- Shows a servo motor's type, ratings and serial number for the machine's whole life.
- It goes on the flat top of the painted aluminium housing. The flat is 39 mm wide and 112 mm long, and lies 1 mm below the fins on both sides, which start 30 mm from its front end.
- Measured from the flat's front end, the connector's cap hangs over it from 74 mm rearward, 12 mm above the surface. Text under it can't be read.
- The housing may reach about 100 °C.
- Wiping, dust and water jets.
- 400 a year, each with its own number.

A printed self-adhesive polyester foil stands the heat and wiping and needs no holes in the sealed housing. A riveted metal plate would need them. At 400 a year a laser cuts the outline without a die.

The label is 70 x 30 mm. That leaves over 4 mm on each side of the 39 mm flat, so it can be placed by hand without climbing the fins. At 70 mm, nearly all of it lies in front of the connector's cap.

The foil is 0.2 mm thick and so stays 0.8 mm below the fins, which take the scuffs wherever they run beside it. The corners have a 1.5 mm radius, because square ones lift first.

The model, in FreeCAD:

```python
"""Rating label."""

import FreeCAD as App
import Part
from FreeCAD import Vector

LABEL_L = 70
LABEL_W = 30
LABEL_T = 0.2
LABEL_R = 1.5

label = Part.makeBox(LABEL_L, LABEL_W, LABEL_T, Vector(-LABEL_L / 2, -LABEL_W / 2, 0))
corners = [e for e in label.Edges if e.BoundBox.ZLength > LABEL_T / 2]
label = label.makeFillet(LABEL_R, corners)

result = label
Part.show(result)
```
